A sweeping roller turns in a steel box under a cleaning robot. Its open front needs a curtain that keeps dust in and lets litter pass beneath. Heights are above the floor, and widths are from the centre line.

- The box's front wall reaches 124.5 mm to each side and ends 50 mm up. It has M4 threads 60 mm up, at 0 and 105 mm each side.
- A steel strip 250 mm long clamps the part there, from 52 to 68 mm up.
- Side guards close the front from 149 mm outward. They hang 10 mm over the floor.
- Two side brushes push litter toward the middle 200 mm. Pieces 20 mm high must get through there.
- The part must give way to anything taller and spring back. It meets damp floors and grit.
- One per robot, 300 a year.

Anything rigid here would jam on the first wine cork, 24 mm thick, so the curtain is 3 mm natural rubber sheet. It is a flat shape, and a laser cuts it without a die.

It is 296 mm wide and ends 1 mm short of each side guard, so it also covers the lower part of the gaps beside the box. The top edge is level with the clamping strip, at 68 mm; above it those gaps stay open for 47 mm, up to the robot's floor plate. Three 4.5 mm holes match the wall's threads.

The lower edge has two heights. Over the middle 200 mm it hangs 22 mm above the floor, which passes the 20 mm litter. From there it slopes down to 12 mm within 20 mm and runs level to the ends, where little litter arrives and a smaller gap holds dust better. Below the wall's foot the middle has 28 mm of free rubber to bend. A bottle 65 mm thick still stops at the steel wall itself.

CAD program (CadQuery, mm):

```python
"""Front flap, drawn lying flat: x is the width from the centre line, y the height above the floor, z the thickness."""

import cadquery as cq

CLEAR = {3: 3.4, 4: 4.5, 5: 5.5, 6: 6.6, 8: 9, 10: 11}  # ISO 273 medium

FLAP, FLAP_TOP, FLAP_SCREW_Z, FLAP_SCREW_YS = 3, 68, 60, (-105, 0, 105)

edge = [(148, FLAP_TOP), (148, 12), (120, 12), (100, 22)]

result = (
    cq.Workplane("XY")
    .polyline([*edge, *[(-u, v) for u, v in reversed(edge)]])
    .close()
    .extrude(FLAP)
    .cut(
        cq.Workplane("XY")
        .pushPoints([(x, FLAP_SCREW_Z) for x in FLAP_SCREW_YS])
        .circle(CLEAR[4] / 2)
        .extrude(FLAP)
    )
)
```
